In a load port's pod clamp, a crank must swing an upright hook lever through a spring. Design the link between them, 400 a year. Sizes count from the pivot: x rearward, y sideways, z up.

- Pivot: a hardened 6 mm pin, which must turn with the link.
- Lever: x ±7, y ±5, turning freely on that pin. It may lag the link by 12°, then must stop hard.
- Spring: 10 mm across and 25 mm long as fitted, its front end at x −36, on an M5 screw that runs forward from the lever at z 20. It holds lever and link together with 75 N, rising to 120 N at full lag.
- Crank: axis at x 24.1, z 6; throw 6; its 5 mm pin spans y 6.1 to 13.6. It swings the link 28°, rear end upward, and must hold it without current at both ends.
- Bracket: a post stands at y 13.4. A second one, at x −8 to 11, begins at y −5.2 and reaches up to z 7; from y −10.5 outward it rises to z 14.5, under the sensor. The floor lies at z −8.
- Sensor: inductive, reach 2.5 mm, at x 6.5, y −10, z 18.5. It must see the link when clamped.

The mechanism runs in a clean room.

The link is a rocker, milled from 303 stainless steel: the sensor can see it, and it needs no coating that the crank's pin would wear off. Its 8 mm plate fits between lever and post with 0.2 mm on each side, and is pressed on the pivot pin.

A 5.1 mm slot points at the pivot and takes the crank's pin. At both ends of the swing the slot stands square to the crank's throw, so the load passes through the crank's axis and cannot turn it. That load is 120 × 20 / 24.1 = 100 N. The slot is open at the rear, with 4.45 mm of steel above and below.

In front of the lever a 4 mm fork carries the spring. Its 5.5 mm slot is open at the top, because the screw rises 2 to 3 mm in it as the lever lags.

Behind the lever stands a heel, its face sloped by 12° so that the lever meets it flat. Its side ends at y −9, 1 mm from the sensor.

The part in build123d (millimetres):

```python
"""Clamp rocker. The crank swings it; it draws the lever along by the spring in front of its fork, and its heel limits the lever's give."""

import math
from build123d import *

X = Vector(1, 0, 0)
Y = Vector(0, 1, 0)
Z = Vector(0, 0, 1)
CUT = Mode.SUBTRACT
HOOK_SWING = 28
HOOK_GIVE = 12
HOOK_AT = Vector(-175, 0, 855)
HOOK_T = 10
HOOK_W = 14
HOOK_PLAY = 0.2
PIVOT_BUSH = (6, 8, 10)
ROCKER_Y, ROCKER_T, ROCKER_L = HOOK_T / 2 + HOOK_PLAY, 8, 35
ROCKER_LUG_Y, ROCKER_FORK, ROCKER_FORK_Z, ROCKER_HEEL, ROCKER_HEEL_Z = -9, 4, (13, 28), 19, (9, 18)
DRAW_AT = Vector(-HOOK_W / 2 - ROCKER_FORK, 0, 20)
CRANK_THROW = 6
CRANK_PIN = 5
CLAMP_MOTOR_AT = HOOK_AT + Vector(CRANK_THROW / math.tan(math.radians(HOOK_SWING / 2)), 32, CRANK_THROW)
CLEAR = {2.5: 2.9, 3: 3.4, 4: 4.5, 5: 5.5, 6: 6.6}
PIN_PRESS = 0.02


def across(axis, at):
    """The sketch plane square to an axis: y, z across x; x, z across y; x, y across z."""
    return Plane.YZ.offset(at) if axis == X else Plane.XZ.offset(-at) if axis == Y else Plane.XY.offset(at)


def facing(at, out, along=None):
    """The place of a piece whose own z points along out, and whose own x points along along."""
    return Plane(Vector(at), x_dir=along or (Y if abs(out.X) > 0.9 else X), z_dir=out).location


def slab(x, y, z, r=0, axis=Z, mode=Mode.ADD):
    """A pad or pocket between three pairs of limits, its corners rounded about the axis."""
    u, v, w = (y, z, x) if axis == X else (x, z, y) if axis == Y else (x, y, z)
    with BuildSketch(across(axis, min(w))) as outline:
        with Locations((sum(u) / 2, sum(v) / 2)):
            Rectangle(abs(u[1] - u[0]), abs(v[1] - v[0]))
        if r:
            fillet(outline.vertices(), r)
    extrude(outline.sketch, abs(w[1] - w[0]), dir=axis, mode=mode)


def prism(axis, corners, limits, mode=Mode.ADD):
    """An outline of corners (u, v, and a radius if rounded), extruded between two limits."""
    with BuildSketch(across(axis, min(limits))) as outline:
        Polygon(*[corner[:2] for corner in corners], align=None)
        for u, v, r in (corner for corner in corners if len(corner) > 2):
            fillet(outline.vertices().sort_by_distance((u, v, 0))[0], r)
    extrude(outline.sketch, abs(limits[1] - limits[0]), dir=axis, mode=mode)


def obround(axis, start, end, width, limits, mode=Mode.ADD):
    with BuildSketch(across(axis, min(limits))) as outline:
        SlotCenterPoint((Vector(start) + Vector(end)) / 2, end, width)
    extrude(outline.sketch, abs(limits[1] - limits[0]), dir=axis, mode=mode)


def boss(points, way, d, length, mode=Mode.ADD):
    with Locations(*[facing(point, way) for point in points]):
        Cylinder(d / 2, length, align=(Align.CENTER, Align.CENTER, Align.MIN), mode=mode)


def drill(points, way, d, depth):
    boss(points, way, d, depth, CUT)


half, (low, top), give = HOOK_W / 2, ROCKER_FORK_Z, math.radians(HOOK_GIVE)
with BuildPart() as rocker:
    prism(Y, [(ROCKER_L, -half, 2), (ROCKER_L, half, 2), (ROCKER_HEEL + 5, half), (ROCKER_HEEL, ROCKER_HEEL_Z[1] + 1), (-half, top), (DRAW_AT.X, top), (DRAW_AT.X, low), (1 - half, -half, 6.5)], (ROCKER_Y, ROCKER_Y + ROCKER_T))
    fillet(rocker.edges().filter_by(Axis.Y).sort_by_distance((ROCKER_HEEL + 5, ROCKER_Y, half))[0], 3)
    slab((DRAW_AT.X, -half), (ROCKER_LUG_Y, ROCKER_Y), ROCKER_FORK_Z)
    prism(Y, [*[(half / math.cos(give) + z * math.tan(give), z) for z in ROCKER_HEEL_Z], *[(ROCKER_HEEL, z) for z in ROCKER_HEEL_Z[::-1]]], (ROCKER_LUG_Y, ROCKER_Y))
    obround(X, (0, DRAW_AT.Z), (0, top), CLEAR[5], (DRAW_AT.X, -half), CUT)
    obround(Y, ((CLAMP_MOTOR_AT - HOOK_AT).X - CRANK_THROW, 0), (ROCKER_L, 0), CRANK_PIN + 0.1, (ROCKER_Y, ROCKER_Y + ROCKER_T), CUT)
    drill([Y * ROCKER_Y], Y, PIVOT_BUSH[0] - PIN_PRESS, ROCKER_T)

result = rocker.part
```
